- Moving core of a solenoid in a brake valve. Lever pressure pushes it 0.4 mm to shut the valve; the coil pulls it back.
- All lengths run from its pole end, in mm.
- It slides in a non-magnetic tube of 13.5 bore, filled with DOT 4 at up to 180 bar. Fluid must pass it freely.
- The fixed pole, 13.5 across with a 3.6 hole, stands 0.15 away at rest and 0.55 with the valve shut. The pull needed is 110 N.
- A 3 mm pin comes through the pole and may push on the end face.
- A hardened 4 mm rod, held on the axis, starts at about 17.1 and runs on to the valve. Its depth must be adjustable at assembly, as it sets the valve's lift.
- The return spring, 8 outside and 6.8 inside, bears at 28.
- Needed: 112,000 a year, two in each unit.

110 N across about 130 mm² of facing area needs about 1.5 T, from B = √(2μ₀F/A). So the core is soft magnetic steel and fills the tube. Free-cutting 11SMnPb30 suits automatic turning, and 5 µm of nickel protects the sliding surface.

The bar is a 13 mm hexagon. Turned to 13.4 mm, it keeps six guiding lands and six flats, along which the fluid passes without any milled slot.

The body is 28 mm long and ends in a shoulder for the spring. A 6.6 mm nose, 3 mm long, centres the coils. The rod's hole enters from the nose, reamed 0.015 mm under size for a press fit. It is 14.9 mm deep, so the rod is gripped over almost 14 mm and about 1 mm remains for pressing it to a gauged length. The 16 mm toward the pole stay solid, for the flux and as a face for the pin.

The part in CadQuery (millimetres):

```python
"""Control piston."""

import math
import cadquery as cq

JOINT_X = -67
FINE_PRESS = 0.015
BALL_D = 4  # the valve's ball, which the rod pushes onto its seat
TUBE_BORE = 13.5
POLE_X, POLE_GAP = -16, 0.15  # at rest the armature stands that gap off its pole
ARMATURE_AF, ARMATURE_L, ROD_D, ROD_L = 13, 28, 4, 34.8
VALVE_LIFT = 0.4
CUP_DEPTH = 5.2
VALVE_BORE = 2.05


def ball_rise(seat, ball):
    """How far a ball's centre stands above the edge of the hole that it closes."""
    return math.sqrt(ball ** 2 - seat ** 2) / 2


CONTROL_BALL_X = JOINT_X - CUP_DEPTH + ball_rise(VALVE_BORE, BALL_D) + VALVE_LIFT
ARMATURE_X = POLE_X - POLE_GAP
ROD_X = CONTROL_BALL_X + BALL_D / 2 + ROD_L
CONTROL_L = ARMATURE_L + 3

hexagon = (
    cq.Workplane("XY")
    .polygon(6, ARMATURE_AF, circumscribed=True)
    .extrude(CONTROL_L)
    .rotate((0, 0, 0), (0, 0, 1), 30)
)

piston = (
    cq.Workplane("XY")
    .circle((TUBE_BORE - 0.1) / 2)
    .extrude(ARMATURE_L)
    .edges("%CIRCLE")
    .chamfer(0.2)
    .intersect(hexagon)
)

piston = (
    piston.union(
        cq.Workplane("XY", origin=(0, 0, ARMATURE_L))
        .circle(6.6 / 2)
        .extrude(CONTROL_L - ARMATURE_L)
        .faces(">Z")
        .edges()
        .chamfer(0.2)
    )
    # rod seat
    .faces(">Z")
    .workplane(origin=(0, 0, CONTROL_L))
    .hole(ROD_D - FINE_PRESS, CONTROL_L - ARMATURE_X + ROD_X + 1)
    .faces(">Z")
    .edges(cq.selectors.RadiusNthSelector(0))
    .chamfer(0.3)
)

result = piston
```
